Keep wheel dirt out of the electronics bay in a robot's base: this is the bay's left wall. From the robot's centreline and the top of the bottom plate, with y forward, it stands between plates 134 mm apart and runs from y -100 to a front panel whose edge is 63 to the left at y 241.

A tray leg with its outer face 83.5 to the left offers M4 studs at y -66 and 86, heights 23 and 63. The tray's 2 mm foot passes outward under the wall from y -80 to 100. A suspension screw's head reaches in to 85.9 at y 116. Farther forward a castor sweeps a circle of 48 mm radius about a point 117 to the left at y 197. The motor's leads pass at y -72, height 112, in a grommet for a 16 mm hole. Cooling air needs 600 mm² of outlet, high up and ahead of y 160. Quantity: 1,000 a year.

Two obstacles shape this wall. The screw head at 85.9 mm leaves 2.4 mm outside the tray's leg, so I use 1.5 mm sheet, which clears it by 0.9. The castor sweeps in to 69 mm, so a straight wall would be hit. From y 132 a 45 degree joggle takes the sheet inward, and its outer face then runs at 64.5 mm. That also brings its inner face flush with the panel's edge.

5052-H32 aluminium bends well and needs no coating indoors. The blank is laser-cut with all its openings and then takes two bends. It is 133 mm high, half a millimetre clear of each plate, so it never holds them apart.

Four 4.5 mm holes fit the studs. A slot in the lower edge, 183 mm long and 4 mm high, steps over the tray's foot. Six upright slots of 4 x 30 mm near the top give about 700 mm² for the air.

The part in CadQuery (millimetres):

```python
"""Left wheel arch, where it stands in the robot: x to the right, y forward, z up from the floor. The bottom plate's top is at z = 34."""

import math

import cadquery as cq

GAP = 0.5
FAR = 300

BOTTOM_Z, DECK_Z, PLATE = 30, 168, 4  # undersides of the chassis plates
BOTTOM_TOP = BOTTOM_Z + PLATE
PANEL_Y = 241  # the service panel's front
CLEAR = {3: 3.4, 4: 4.5, 5: 5.5, 6: 6.6, 8: 9}
SHEET = 2
BATTERY = (160, 200, 80)
TRAY_LEG = 82.5
TRAY_W = 180
TRAY_MID = 10
PANEL_W = 126
GROMMET_HOLE = 16
ARCH_T, ARCH_Z, ARCH_END = 1.5, (BOTTOM_TOP + GAP, DECK_Z - GAP), -BATTERY[1] / 2
ARCH_X, ARCH_NOSE = TRAY_LEG + (SHEET + ARCH_T) / 2, (PANEL_W + ARCH_T) / 2
ARCH_STUDS = [(TRAY_MID + u, 77 + v) for v in (-20, 20) for u in (-76, 76)]
ARCH_VENTS, LEAD_HOLE = [(y, 140) for y in range(170, 211, 8)], (-72, 146)


def arch_side(s):
    """One face of the folded sheet, seen from above: s = -1 is the left one, 1 the right one."""
    x, y = s * ARCH_T / 2, -s * ARCH_T / 2 * math.tan(math.radians(22.5))
    return [
        (-ARCH_X + x, ARCH_END),
        (-ARCH_X + x, 132 + y),
        (-ARCH_NOSE + x, 132 + ARCH_X - ARCH_NOSE + y),
        (-ARCH_NOSE + x, PANEL_Y),
    ]


low, high = ARCH_Z
left, right = arch_side(-1), arch_side(1)


def bends(*corners):
    first, second = [cq.selectors.NearestToPointSelector((x, y, (low + high) / 2)) for x, y in corners]
    return first + second


# the folded sheet, with an inside radius of one thickness
arch = (
    cq.Workplane("XY", origin=(0, 0, low))
    .polyline(left + right[::-1])
    .close()
    .extrude(high - low)
    .edges("|Z")
    .edges(bends(right[1], left[2]))
    .fillet(ARCH_T)
    .edges("|Z")
    .edges(bends(left[1], right[2]))
    .fillet(2 * ARCH_T)
)

studs = cq.Workplane("YZ").pushPoints(ARCH_STUDS).circle(CLEAR[4] / 2).extrude(FAR, both=True)
lead = cq.Workplane("YZ").pushPoints([LEAD_HOLE]).circle(GROMMET_HOLE / 2).extrude(FAR, both=True)
vents = cq.Workplane("YZ").pushPoints(ARCH_VENTS).box(4, 30, FAR).edges("|X").fillet(1.9)
foot = cq.Workplane("YZ", origin=(0, TRAY_MID, low)).box(TRAY_W + 3, 8, FAR).edges("|X").fillet(1)  # for the tray's foot

result = arch.cut(studs).cut(lead).cut(vents).cut(foot)
```
